Design the seat for the navigation laser scanner of a driverless truck. It sits on top of a square steel tube, above the load.

Take the scanner's axis as datum. The scanner weighs about 1 kg and has a foot 114 mm square and 7 mm thick, with four 5.5 mm holes on a 100 mm square. The tube below is 88.9 mm square with a 3.2 mm wall, and its axis is 5 mm off the scanner's, toward the middle of the truck.

The seat must:
- hold the scanner flat and let it be changed from above, with M5 × 12 screws;
- close the tube against rain;
- stand the shaking of a yard road.

Twenty are needed a year.

A plain plate does all of this: 116 mm square, so that the foot lies wholly on it, with 6 mm corners. It is laser cut from 6.35 mm S355 and welded on the tube's end, which it closes.

The scanner's screws come from above, so the plate itself carries the threads: four M5 holes on the 100 mm square. An M5 × 12 screw passes the 7 mm foot and has 5 mm left, which the 6.35 mm plate takes in full without the screw standing out below. Even with the 5 mm offset, the holes fall outside the tube, about 3 mm clear of its wall, so any water that gets into a thread drips off outside. The holes are tapped in a jig, and the seat is painted together with its post.

The model, in CadQuery:

```python
"""Scanner seat."""

import cadquery as cq

T6 = 6.35
NAV_PITCH = 100


def make_scanner_seat():
    return (
        cq.Workplane("XY")
        .rect(2 * 58, 2 * 58)
        .extrude(T6)
        .edges("|Z")
        .fillet(6)
        .faces(">Z")
        .workplane(origin=(0, 0, T6))
        .rarray(NAV_PITCH, NAV_PITCH, 2, 2)
        .hole(5)
    )


result = make_scanner_seat()
```
